Body of a wire feeder on a rotor. Datum: the roller's axis in the motor's face; "out" is away from the motor.

- Motor: 10 mm boss, 2 mm high; M3 threads 9 mm ahead and behind, each 6.5 mm up and 19.5 mm down.
- Roller: 20 mm. The wire runs vertically, 9.6 mm out and 9.8 mm behind the axis.
- Two wire guides with M4 stems 7 mm long; their shoulders sit 15 mm above and below the axis.
- Pressure lever: M3 pivot screw 17 mm behind, 8.5 mm down, 4 mm out. Its spring's M3 screw enters from the front, 7.4 mm out and 52.5 mm down.
- Rotor face: 38 mm behind. M4 screws come through it 6.6 mm out, 1.5 mm up and 42 mm down.
- A cable bush for a 5 mm hole, 2 mm ahead and 16 mm down.
- A front cover, 16.4 mm ahead, with an M3 screw 2.2 mm on the motor's side and 7.5 mm up.

The roller is pressed with 90 N and pulls with 46 N. 120 a year.

Motor, roller, lever and guides must line up on one wire, so one milled piece carries them all. 6061 keeps the rotor light, and at 120 a year no casting tool is needed.

The base is a 4 mm plate in the motor's face plane, 54.4 by 69.5 mm. That is too thin for the M4 screws from the rotor, so a rib along the rear edge thickens it to 10.4 mm. The rib is 11 mm deep, gives the screws full thread, and also takes the spring's screw.

Two lugs hold the wire guides. They begin 8 mm from the axis height and clear the roller by about 0.4 mm, so the wire is guided close to the nip. The upper lug is in the way of the motor's fourth screw, so three countersunk screws hold the motor.

A 10.1 mm hole centres the motor on its boss. The cable bush gets its own hole, and a small lug at the front takes the cover's screw.

The model, in CadQuery:

```python
"""Feeder body. ."""

import cadquery as cq

CLEARANCE = {2: 2.4, 2.5: 2.9, 3: 3.4, 4: 4.5, 5: 5.5, 6: 6.6}
LEAD = 0.3  # lead-in chamfer of seats and reamed holes
FEED_PLATE_T, FEED_Y, FEED_Z, FEED_RIB = 4, (-16.4, 38), (-57.5, 12), (-10.4, 27)
FEED_MOTOR_HOLES = [(-9, 6.5), (-9, -19.5), (9, -19.5), (9, 6.5)]
FEED_BODY_SCREWS = [(-6.6, 1.5), (-6.6, -42)]
WIRE_X = -9.6
WIRE_Y = 9.8
FEED_LEAD_AT = (-2, -16)
FEED_LEAD_HOLE = 5
PRESSURE_PIVOT = (17, -8.5)
PRESSURE_TAIL_Z = -52.5
PRESSURE_SCREW_X = -7.4
GUIDE_LUG_Z = (8, 15)
GUIDE_LUG_W = 6.4
GUIDE_THREAD = (4, -7, -1.2)
FEED_COVER_SCREWS, FEED_COVER_LUG = [(-0.5, -63), (20.5, -63), (2.2, 7.5)], (6, -12.2)


def block(xs, ys, zs):
    return cq.Workplane("XY", origin=(xs[0], ys[0], zs[0])).box(
        xs[1] - xs[0], ys[1] - ys[0], zs[1] - zs[0], centered=False
    )


def zy(points):
    """(y, z) points in the local coordinates of the ZY plane."""
    return [(z, y) for y, z in points]


face, (rib_x, rib_y) = -FEED_PLATE_T, FEED_RIB

guide_lug = (
    block(
        (WIRE_X - GUIDE_LUG_W / 2, 0),
        (WIRE_Y - GUIDE_LUG_W / 2, WIRE_Y + GUIDE_LUG_W / 2),
        GUIDE_LUG_Z,
    )
    .copyWorkplane(cq.Workplane("XY", origin=(WIRE_X, WIRE_Y, GUIDE_LUG_Z[1])))
    .cboreHole(GUIDE_THREAD[0], GUIDE_THREAD[0] + 0.2, 2)  # for the run-out of the guide's thread
)

body = (
    block((face, 0), FEED_Y, FEED_Z)
    .union(block((rib_x, face), (rib_y, FEED_Y[1]), FEED_Z))
    .union(block((0, FEED_COVER_LUG[0]), (FEED_Y[0], FEED_COVER_LUG[1]), (FEED_Z[1] - 8, FEED_Z[1])))
    .union(guide_lug)
    .union(guide_lug.mirror("XY"))
)

# Holes through the plate, from its left face
plate = cq.Workplane("ZY", origin=(face, 0, 0))
body = body.copyWorkplane(plate).cskHole(10.1, 10.1 + 2 * LEAD, 90)
body = (
    body.copyWorkplane(plate)
    .pushPoints(zy(FEED_MOTOR_HOLES[:3]))
    .cskHole(CLEARANCE[3], 2.24 * 3, 90)  # For ISO 10642 heads.
)
body = body.copyWorkplane(plate).pushPoints(zy([PRESSURE_PIVOT])).hole(3)
body = (
    body.copyWorkplane(plate)
    .pushPoints(zy([FEED_LEAD_AT]))
    .cskHole(FEED_LEAD_HOLE, FEED_LEAD_HOLE + 2 * LEAD, 90)
)

# Holes through the rib
rib = cq.Workplane("XZ", origin=(0, rib_y, 0))
body = body.copyWorkplane(rib).pushPoints(FEED_BODY_SCREWS).hole(4)
body = body.copyWorkplane(rib).pushPoints([(PRESSURE_SCREW_X, PRESSURE_TAIL_Z)]).hole(3)

# Hole through the cover's lug
front = cq.Workplane("XZ", origin=(0, FEED_Y[0], 0))
body = body.copyWorkplane(front).pushPoints(FEED_COVER_SCREWS[2:]).hole(3)

result = body
```
